Wanted: the sliding jaw that grips a table from below, for a small hand-cranked machine. Tables are 12 to 35 mm thick, and only the first 35 mm of the underside is free.

Datum: the axis of a vertical 6 mm bolt, and the table's top. The table's edge should stop 6 mm behind the axis, because the machine's front feet begin at 7.5 mm. The bolt's M6 thread runs from 36.4 to 74.4 mm below the table's top. A wing nut, 6 mm high and 13.6 mm across its face, pushes the jaw up and must stay fully on the thread.

The jaw carries a self-adhesive rubber pad, 23 × 14 × 3 mm, whose centre should lie about 25 mm behind the axis. The load is 450 N, about 23 mm behind the axis. The jaw will cock on the bolt by a degree or two; the pad should still lie flat. It's used indoors, 100,000 a year.

The thread fixes the height. From the nut's face to the pad's face I take 29.3 mm: the nut is then 41.3 mm down on a 12 mm table, and its underside is 70.3 mm down on a 35 mm one, both inside the thread.

The jaw is an ABS bracket, deep at the bolt and shallow at the nose, because the bending falls off in that direction. It reaches 28.5 mm under the table. A tube 14 mm across and 34 mm long slides on the bolt; its length limits the cocking. The pad's step is tilted by 1.5°, so that it comes level under load. A fence 6 mm behind the axis meets the table's edge, and fine grooves cross the deck in front of the pad.

Above the deck the tube is cut flat, flush with the fence's face. Left round, its 7 mm radius would stand 1 mm proud: the edge would stop against the tube, 6.9 mm behind the axis and only 0.6 mm short of the feet, and the jaw could turn about 5° before the fence touched. The flat still leaves over 1 mm of wall at the bore's flared mouth and over 2 mm below it.

A solid bracket would sink and waste plastic. One slide from the nose hollows it and leaves a rib under the pad. The walls thicken toward the tube, so a few heavy spots remain. Two pins meet in the 6.4 mm bore.

The part in FreeCAD (millimetres):

```python
"""Clamp jaw. It stands on the wing nut, with its nose toward +y."""

from math import radians, tan
import FreeCAD as App
import Part
from FreeCAD import Vector

WALL, RIB, DRAFT, RIB_DRAFT = 2, 1.5, 1.5, 0.6
JAW_W = 24.5
JAW_REACH = 34.5
JAW_NOSE = 17
JAW_DECK = 25.5
JAW_FLARE = 6
TUBE_D, TUBE_H, JAW_BORE, FENCE_Y = 14, 34, 6.4, 6
PAD_Y = 18
PAD_L = 14
PAD_STEP = 0.8
TOE_IN = 1.5  # the pad's seat rises by so many degrees, and lies flat once the jaw has cocked on its bolt
SERRATION, DECK_GROOVES = 2.2, 5
PAD_SEAT = App.Placement(Vector(0, PAD_Y, JAW_DECK + PAD_STEP), App.Rotation(Vector(1, 0, 0), TOE_IN))  # on the jaw


def outline(points):
    """A closed polygon."""
    return Part.makePolygon(points + points[:1])


def core_pin(d, depth):
    """A moulded hole, down from z = 0, that narrows to d."""
    mouth = d / 2 + depth * tan(radians(RIB_DRAFT))
    return Part.makeCone(mouth, d / 2, depth, Vector(0, 0, 0), Vector(0, 0, -1))


def jaw_hollow():
    """Open toward the nose and the sloping underside; the walls thicken toward the tube's foot"""
    roof = JAW_DECK - 2.5
    sections = []
    for y, low, high, drop in ((JAW_REACH + 1, 6.5, JAW_W / 2 - WALL, 0), (2, 4, 6.2, 0.4)):
        sections.append(outline([
            Vector(-low, y, drop - 1),
            Vector(low, y, drop - 1),
            Vector(high, y, roof - drop),
            Vector(-high, y, roof - drop),
        ]))
    hollow = Part.makeLoft(sections, True, True)

    # rib under the pad
    tip, root = RIB / 2, RIB / 2 + JAW_REACH * tan(radians(RIB_DRAFT))
    z = -1.5 * JAW_DECK
    rib = Part.Face(outline([
        Vector(-root, 1, z),
        Vector(root, 1, z),
        Vector(tip, JAW_REACH + 1, z),
        Vector(-tip, JAW_REACH + 1, z),
    ])).extrude(Vector(0, 0, 3 * JAW_DECK))
    foot = Part.makeCylinder(TUBE_D / 2 - 0.5, 2 * TUBE_H, Vector(0, 0, -TUBE_H))
    return hollow.cut(rib).cut(foot)


tube, half = TUBE_D / 2, JAW_W / 2
sections = []
for z, heel, back, front, nose, reach in ((0, tube - 0.3, -0.5, 0.4 - tube, 8.5, JAW_REACH - 2),
                                          (JAW_DECK - JAW_FLARE, tube + 0.8, 0, -tube, half - 0.3, JAW_REACH - 0.3),
                                          (JAW_DECK - WALL, half, FENCE_Y - WALL, -tube - 0.1, half, JAW_REACH)):
    a, b = Vector(heel, back, z), Vector(nose, reach, z)
    c, d = Vector(-nose, reach, z), Vector(-heel, back, z)
    sections.append(Part.Wire([
        Part.LineSegment(a, b).toShape(),
        Part.LineSegment(b, c).toShape(),
        Part.LineSegment(c, d).toShape(),
        Part.Arc(d, Vector(0, front, z), a).toShape(),
    ]))
jaw = Part.makeLoft(sections, True, True)
jaw = jaw.fuse(Part.Face(sections[-1]).extrude(Vector(0, 0, WALL)))

underside = Part.Face(outline([
    Vector(-JAW_W, 2, 0),
    Vector(-JAW_W, JAW_REACH, 0),
    Vector(-JAW_W, JAW_REACH, JAW_NOSE),
])).extrude(Vector(2 * JAW_W, 0, 0))
jaw = jaw.cut(underside)
jaw = jaw.fuse(Part.makeCone(tube - 0.8, tube - 0.5, JAW_DECK))

# fence for the table's edge
fence_h = TUBE_H - JAW_DECK
inset = fence_h * tan(radians(DRAFT))
fence = Part.makeWedge(
    -half, 0, -WALL / 2, inset - WALL / 2, inset - half,
    half, fence_h, WALL / 2, WALL / 2 - inset, half - inset,
)
fence.Placement = App.Placement(Vector(0, FENCE_Y - WALL / 2, JAW_DECK), App.Rotation(Vector(1, 0, 0), 90))
corners = [e for e in fence.Edges if e.BoundBox.ZMin > TUBE_H - 0.01 and e.BoundBox.XLength < 0.01]
fence = fence.makeFillet(2, corners)
jaw = jaw.fuse(fence)
# the tube ends within the fence's thickness; left round, it would stand 1 mm proud and keep the table's edge off the fence
front = Part.makeBox(JAW_W, 2 * tube, 2 * TUBE_H, Vector(-half, FENCE_Y - WALL / 2, 0))
jaw = jaw.fuse(Part.makeCone(tube, tube - inset, fence_h, Vector(0, 0, JAW_DECK)).cut(front))

# step that the pad is stuck on
spread = 4 * PAD_STEP * tan(radians(2 * TOE_IN))
sections = []
for z, extra in ((0, 0), (-2 * PAD_STEP, spread)):
    x, y = (JAW_W - 0.5 + extra) / 2, (PAD_L + 1 + extra) / 2
    middle = (PAD_L + 1) / 2
    sections.append(outline([
        Vector(-x, middle - y, z),
        Vector(x, middle - y, z),
        Vector(x, middle + y, z),
        Vector(-x, middle + y, z),
    ]))
step = Part.makeLoft(sections, True, True)
step.Placement = PAD_SEAT
jaw = jaw.fuse(step)

# serrations
for k in range(DECK_GROOVES):
    y = PAD_Y - (k + 0.5) * SERRATION
    groove = Part.Face(outline([
        Vector(-JAW_W, y + 0.5, JAW_DECK),
        Vector(-JAW_W, y, JAW_DECK + 0.5),
        Vector(-JAW_W, y - 0.5, JAW_DECK),
        Vector(-JAW_W, y, JAW_DECK - 0.5),
    ])).extrude(Vector(2 * JAW_W, 0, 0))
    jaw = jaw.cut(groove)
jaw = jaw.cut(jaw_hollow())

pin = core_pin(JAW_BORE, TUBE_H / 2)
jaw = jaw.cut(pin.translated(Vector(0, 0, TUBE_H)))
jaw = jaw.cut(pin.rotated(Vector(0, 0, 0), Vector(0, 1, 0), 180))
jaw = jaw.cut(Part.makeCone(JAW_BORE / 2, tube - 2.4, 2, Vector(0, 0, TUBE_H - 2)))

result = jaw.removeSplitter()
Part.show(result)
```
